A glass touch panel, an oval of 79.8 x 61.5 mm, has to be fixed into a recess in the face of a plastic toy. Measured from the middle of the face, the recess's floor has a 51 x 39 mm window for the picture, centred 1 mm low, and a slot of 3 x 5 mm for the panel's tail, 34 mm to the right and 10.2 mm down. A microphone listens through the glass 27 mm below the middle, where a round mesh of 3.2 mm, 0.2 mm thick, is stuck to its back; sound mustn't leak sideways there. Children push on the glass with up to 70 N. No fixing may show, the gap for it is 0.5 mm deep, and 50,000 toys are made a year.

Nothing may show and the gap is only 0.5 mm, so the joint is a sheet of double-sided acrylic foam tape, die cut to shape. The foam evens out small errors in the moulded floor, which would otherwise load the glass at single points.

The tape covers everything but the openings, some 2,100 mm² in all. A push of 70 N then presses on it with 70 / 2,100 = 0.03 MPa on average. Its outline stays 0.1 mm inside the edge of the glass.

Picture window and tail slot repeat the openings in the floor, with rounded corners. The microphone's port is 4 mm wide, which leaves 0.4 mm round the mesh. The tape closes all round it, so sound can only go straight through.

CAD program (build123d, mm):

```python
"""Panel tape."""

from math import cos, pi, radians, sin, tan
from build123d import *

PANEL_OVAL = (39.9, 112.4, 51.4, 79.0, 2.3, 2.7)
FACE_Y, FACE_Z, FACE_TILT = -26, 82, 7
PANEL_T = 1.3
TAPE_T = 0.5
MIC_Z = 55
TAPE_PORT_D = 4
DISPLAY_DROP = 1  # its middle lies this far under the face's
WINDOW_W, WINDOW_H = 51, 39  # tape and ledge leave an air gap here: a push on the glass never reaches the display
TOUCH_SLOT_X, TOUCH_SLOT_W, TOUCH_SLOT_H = 34, 3, 5  # for the panel's tail, beside the module
CARRIER_Z = 81
TOUCH_AT = (-26.3, -9.3)
FACE = Plane((0, FACE_Y, FACE_Z), x_dir=(1, 0, 0), z_dir=(0, -cos(radians(FACE_TILT)), sin(radians(FACE_TILT))))
TOUCH_SLOT_Z = CARRIER_Z + TOUCH_AT[1]


def slope(degrees):
    return tan(radians(degrees))


def spline(points, closed=False):
    return Edge.make_spline(points, periodic=closed, parameters=list(range(len(points) + closed)))


def superellipse(angle, fullness):
    c, s = cos(angle), sin(angle)
    r = (abs(c) ** fullness + abs(s) ** fullness) ** (-1 / fullness)
    return r * c, r * s


def oval(sizes, grown=0.0, count=32):
    """Points (across, up) round an oval, from its bottom."""
    half, top, bottom, widest, above, below = sizes
    points = []
    for k in range(count):
        angle = 2 * pi * (k / count - 0.25)
        high, fullness = (top - widest, above) if sin(angle) > 0 else (widest - bottom, below)
        u, v = superellipse(angle, fullness)
        points.append(((half + grown) * u, widest + (high + grown) * v))
    return points


def ring(points):
    return Face(Wire([spline(points, closed=True)]))


def on_face(points, depth, share=1.0, y=FACE_Y):
    """Points (x, z) carried along y on to the tilted plane that lies depth behind the panel's front."""
    return [(x, y + depth / cos(radians(FACE_TILT)) + share * slope(FACE_TILT) * (z - FACE_Z), z) for x, z in points]


def in_face(x, z, depth):
    """Where a line along y through (x, z) meets that depth of the face, in the face's own coordinates."""
    point = FACE.to_local_coords(Vector(on_face([(x, z)], depth)[0]))
    return point.X, point.Y


with BuildPart() as tape:
    with BuildSketch():
        add(ring([in_face(x, z, PANEL_T) for x, z in oval(PANEL_OVAL, -0.1)]))
        with Locations((0, -DISPLAY_DROP)):
            RectangleRounded(WINDOW_W, WINDOW_H, 1, mode=Mode.SUBTRACT)
        with Locations(in_face(TOUCH_SLOT_X, TOUCH_SLOT_Z, PANEL_T)):
            RectangleRounded(TOUCH_SLOT_W, TOUCH_SLOT_H, 0.5, mode=Mode.SUBTRACT)
        with Locations(in_face(0, MIC_Z, PANEL_T)):
            Circle(TAPE_PORT_D / 2, mode=Mode.SUBTRACT)
    extrude(amount=TAPE_T)

result = tape.part
```
